In a camera head, a worm wheel tilts a shaft through a slip clutch. The hub joins wheel and shaft, and signals position. Measure from the shaft bearing's face. 60 a year, in grease.

- Shaft 25 mm; key 4 × 4 × 16, standing out 1.5 mm. A 1.2 mm circlip against the bearing takes the thrust.
- A fixed plate with a 34 mm hole reaches to 7.5 mm.
- Wheel: a ring with 32 mm bore, from 24 to 34 mm. A 3 mm plate and a spring of 1,550 N clamp it to the hub; the plate must turn with the hub. It slips at about 8 N m.
- Range ±60°. Two 6 mm posts, on 22.5 mm radius and up to 13.5 mm, stop a pin 3° beyond each end.
- A light fork, its slot at 13 to 18 mm and from 20 to 26 mm radius, its far arm up to 21.5 mm, must be dark on one side of level and light on the other, over the whole range.
- At level the key points down, the posts lie evenly above and below straight ahead, and the fork is straight behind the shaft.

Clamping, homing and stopping all belong to the shaft, so one piece does them and stays true when the clutch slips. It is turned from C45.

A 31 mm neck passes the fixed hole. Beyond it a 36 mm body carries the 4 mm stop pin at 11 mm, in a reamed press-fit hole; the posts clear the body by 1.5 mm. At 8 N m the pin, which meets a post 21.9 mm from the axis, takes 365 N.

The vane is a disc 47 mm across and 1.5 mm thick, at the middle of the fork's slot. A flat milled 18.2 mm from the axis opens 78° of its rim, but less further in. Its middle lies 33° from the fork at level, so its edge marks level at 18.2 mm / cos 33° = 21.7 mm radius, where the fork's beam must lie. There it opens 66°, still more than the 63° from level to a stop.

A 44 mm flange backs the wheel, which sits on a 32 mm seat. With a friction of 0.14 on two faces about 19 mm out, 2 × 0.14 × 1,550 N × 0.019 m gives 8.2 N m. Two flats, 29 mm across, turn the clamping plate. The seat ends at 36.5 mm, short of the plate's outer face, so the spring bears on the plate alone.

The model, in CadQuery:

```python
"""Tilt hub."""

import cadquery as cq

SIDES = (1, -1)  # left, right
HEAD_BEARING = (25, 37, 7)
PIN_FIT = 0.02
BEARING_SUNK = 3.5
WORM_Z = 25.5
TEETH_W = 10
WHEEL_NECK = 31
WHEEL_HUB = 36
WHEEL_L = WORM_Z + TEETH_W / 2 + BEARING_SUNK
TEETH_Z, NECK_L = WHEEL_L - TEETH_W, 8
HEAD_KEY = (4, 4, 16, 2.5)
FORK_Z = 12
VANE_D, VANE_T, VANE_FLAT, VANE_ANGLE = 47, 1.5, 18.2, -57  # the flat's edge is home: the fork sees light on one side of it, and none on the other
VANE_Z = FORK_Z + BEARING_SUNK - VANE_T / 2
STOP_PIN = 4
STOP_PIN_Z = 7.5
CLUTCH_FLANGE = (44, TEETH_Z - 2)
CLUTCH_SEAT = 32
CLUTCH_FLATS = 29
CLUTCH_L = WHEEL_L + 2.5
CLUTCH_T = 3
CLUTCH_PLAY = 0.2
TILT_CLIP_T = 1.2
NECK_CHAMFER, END_CHAMFER = 0.3, 0.5


def keyway_top(bore_d, key):
    return bore_d / 2 - key[3] + key[1] + 0.3


def hub_profile(start):
    """Half section, as (radius, z), of a clutch's hub whose neck begins so far from the bearing."""
    neck, hub, vane = WHEEL_NECK / 2, WHEEL_HUB / 2, VANE_D / 2
    flange, seat, bore = CLUTCH_FLANGE[0] / 2, (CLUTCH_SEAT - 0.03) / 2, HEAD_BEARING[0] / 2
    return [
        # outside
        (neck - NECK_CHAMFER, start),
        (neck, start + NECK_CHAMFER),
        (neck, NECK_L),
        (hub - NECK_CHAMFER, NECK_L),
        (hub, NECK_L + NECK_CHAMFER),
        (hub, VANE_Z),
        (vane, VANE_Z),
        (vane, VANE_Z + VANE_T),
        (hub, VANE_Z + VANE_T),
        (hub, CLUTCH_FLANGE[1]),
        (flange, CLUTCH_FLANGE[1]),
        (flange, TEETH_Z),
        (seat, TEETH_Z),
        (seat, CLUTCH_L - END_CHAMFER),
        (seat - END_CHAMFER, CLUTCH_L),
        # bore
        (bore + END_CHAMFER, CLUTCH_L),
        (bore, CLUTCH_L - END_CHAMFER),
        (bore, start + END_CHAMFER),
        (bore + END_CHAMFER, start),
    ]


def clutch_hub(start):
    hub = cq.Workplane("XZ").polyline(hub_profile(start)).close().revolve(360, (0, 0, 0), (0, 1, 0))

    # a through keyway on the +x side of the bore
    keyway = cq.Workplane("XY").box(
        keyway_top(HEAD_BEARING[0], HEAD_KEY), HEAD_KEY[0], CLUTCH_L, centered=(False, True, False)
    )
    vane_flat = (
        cq.Workplane("XY")
        .box(VANE_D, VANE_D, VANE_T, centered=(False, True, False))
        .translate((VANE_FLAT, 0, VANE_Z))
        .rotate((0, 0, 0), (0, 0, 1), VANE_ANGLE)
    )
    flats = (
        cq.Workplane("XY", origin=(0, 0, WHEEL_L - CLUTCH_PLAY))
        .pushPoints([(0, s * (CLUTCH_FLATS + CLUTCH_T) / 2) for s in SIDES])
        .rect(CLUTCH_SEAT, CLUTCH_T)
        .extrude(CLUTCH_T)
    )  # they turn the plate
    return hub.cut(keyway).cut(vane_flat).cut(flats)


def make_tilt_hub():
    stop_pin_hole = (
        cq.Workplane("XZ", origin=(0, WHEEL_HUB / 2, STOP_PIN_Z + BEARING_SUNK))
        .circle((STOP_PIN - PIN_FIT) / 2)
        .extrude(WHEEL_HUB / 2)
    )
    return clutch_hub(TILT_CLIP_T).cut(stop_pin_hole)


result = make_tilt_hub()
```
